Two a year: the pieces that join a crawler's load carriage to its two lift arms.

Datum: the carriage's front face and foot.
- The carriage's bottom beam ends at 76.2 mm height and its top beam starts at 545.8 mm. Both are 50.8 mm front to back and are welded aluminium.
- Each arm is 76.2 mm deep. It starts at the front face and runs rearward just below the top beam, from 469.6 to 545.8 mm height.
- Cross holes of 10.3 mm pass each arm 90 and 340 mm behind the front face, at 507.7 mm height, for 3/8 inch bolts.
- The carriage must come off the arms.
- A load of 893 N acts 406 mm ahead of the front face. Let one piece be able to carry it alone.
- Sea water.

One flat piece can be both the upright between the beams and a cheek along the arm, so no weld has to turn that corner. I laser-cut it from 12 mm aluminium 6061-T6.

The upright is 50.8 mm wide, like the beams, and 469.6 mm high to fit between them. Alone under the load it sees 893 × 431 = 385 N m; over 5,160 mm³ that is 75 MPa, below the 115 MPa or so that metal beside its welds bears.

The cheek is as deep as the arm and reaches 365 mm back, just past the rear bolt. With the bolts 250 mm apart, the load's moment becomes a pair of modest side forces on them. A 40 mm radius eases the inside corner, where the bending turns into the cheek.

The 10.3 mm holes are drilled after welding, in line with the arms' own, so weld pull can't shift them.

CAD program (build123d, mm):

```python
"""Inner post. X runs rearward from the carriage's face, Y up from its foot."""

from build123d import *

SQUARE = 50.8
DEEP = 76.2
HEAVY_PLATE = 12
TOOL_HOLE = 10.3
CARRIAGE_H = 622
CARRIAGE_TOP = DEEP / 2 + DEEP
CARRIAGE_FOOT = CARRIAGE_TOP - CARRIAGE_H
CHEEK_L, CHEEK_FILLET, TOOL_BOLT_Y = 365, 40, (90, 340)  # each inner post runs back along its arm
TOOL_HOLES = [(y, -CARRIAGE_FOOT) for y in TOOL_BOLT_Y]

top = CARRIAGE_H - DEEP
with BuildPart() as post:
    with BuildSketch() as outline:
        Polygon((0, DEEP), (SQUARE, DEEP), (SQUARE, top - DEEP), (CHEEK_L, top - DEEP), (CHEEK_L, top), (0, top), align=None)
        fillet(outline.vertices().group_by(Axis.X)[1].sort_by(Axis.Y)[-1], CHEEK_FILLET)
        fillet(outline.vertices().group_by(Axis.X)[-1], 10)
        with Locations(*TOOL_HOLES):
            Circle(TOOL_HOLE / 2, mode=Mode.SUBTRACT)
    extrude(amount=HEAVY_PLATE)

result = post.part
```
